We need the plate that joins a clay thrower's head beam to its tilt bracket. Datum: the centre line of the beam's underside, over the tilt pivot; x is right, y forward.

- The beam is 30 mm wide. Two M6 screws come down through its floor at (-4, 5) and (-4, -61) and reach 6 mm below it.
- A 6 mm tab on the beam's right side has an M6 thread at (21, 15), for a screw from below.
- The bracket's upright steel plate, 6 mm thick, is welded underneath with its left face at x = 1, from y -78 to 15. The fixed pedestal lies flat against its right face and comes within 2 mm of our plate's underside.
- The pedal's post comes forward on the left, its right side at x = -23. It must be stopped at y = -46, and needs free space behind that line.

The spring tilts the head with about 60 N·m. Make 3,000 a year, for use in all weathers.

Two jobs share this plate: it clamps the beam, and its edge stops the pedal.

It is 6 mm S235, laser cut, 68 mm wide and 120 mm long. The thickness gives the two beam screws a full 6 mm of thread, so no nuts are needed under the beam. They stand 66 mm apart, so 60 N·m loads a screw with about 910 N at most. The third screw passes through a 6.6 mm hole into the beam's tab, 25 mm to the side of the others, and resists rolling.

On the left the plate reaches x = -31, which leaves 5 mm of straight edge, inside the rounded corner, to meet the post at y = -46. Behind that line it is cut back to the beam's side at x = -15, so the post has free space. Outer corners have 3 mm radii. The beam screws' threads come within 2 mm of the upright's left face, and a fillet weld there would run into them. On that side the weld therefore keeps between the two holes, from y = -51 to -5. On the right a fillet would foul the pedestal, which leaves only 2 mm under the plate. There the upright's top edge is bevelled, welded along its whole length and ground flush with its face. The upright's designer is asked for that bevel, 3 mm at 45°, which leaves 3 mm of square edge to stand against the plate. The CAD model below has only the plate, which needs no preparation for either weld. The threads are masked when the welded bracket is powder coated.

CAD program (OpenSCAD, mm):

```openscad
// Saddle. The origin is on top of the beam, 25 mm above the brief's datum and 222 mm ahead of it.

$fn = 96;

CLEAR_6 = 6.6; // clearance hole, M6
TUBE_W = 30;
TUBE_H = 25;
BRACKET_T = 6;
SADDLE_X = [-31, 37];
SADDLE_Y = [-295, -175];
UP_STOP_Y = -268; // the post rises to this edge of the saddle, past where the main spring goes slack at any elevation
BEAM_SCREWS = [[-4, -217], [-4, -283]]; // the weld on the upright's left keeps between them
TAB_SCREW = [21, -207];

left = SADDLE_X[0];
right = SADDLE_X[1];
rear = SADDLE_Y[0];
front = SADDLE_Y[1];
corner_r = 3;
eps = 0.01;

module outline() {
    polygon([
        [-TUBE_W / 2, rear], [right, rear], [right, front],
        [left, front], [left, UP_STOP_Y], [-TUBE_W / 2, UP_STOP_Y]
    ]);
}

// Rounds the outer and inner corners of a profile
module rounded(r) {
    offset(r = r) offset(delta = -r)
        offset(r = -r) offset(delta = r)
            children();
}

module hole(d) {
    translate([0, 0, -eps])
        cylinder(d = d, h = BRACKET_T + 2 * eps);
}

module saddle() {
    translate([0, 0, -TUBE_H - BRACKET_T])
        difference() {
            linear_extrude(BRACKET_T)
                rounded(corner_r) outline();

            for (p = BEAM_SCREWS)
                translate(p) hole(6); // M6

            translate(TAB_SCREW) hole(CLEAR_6);
        }
}

saddle();
```
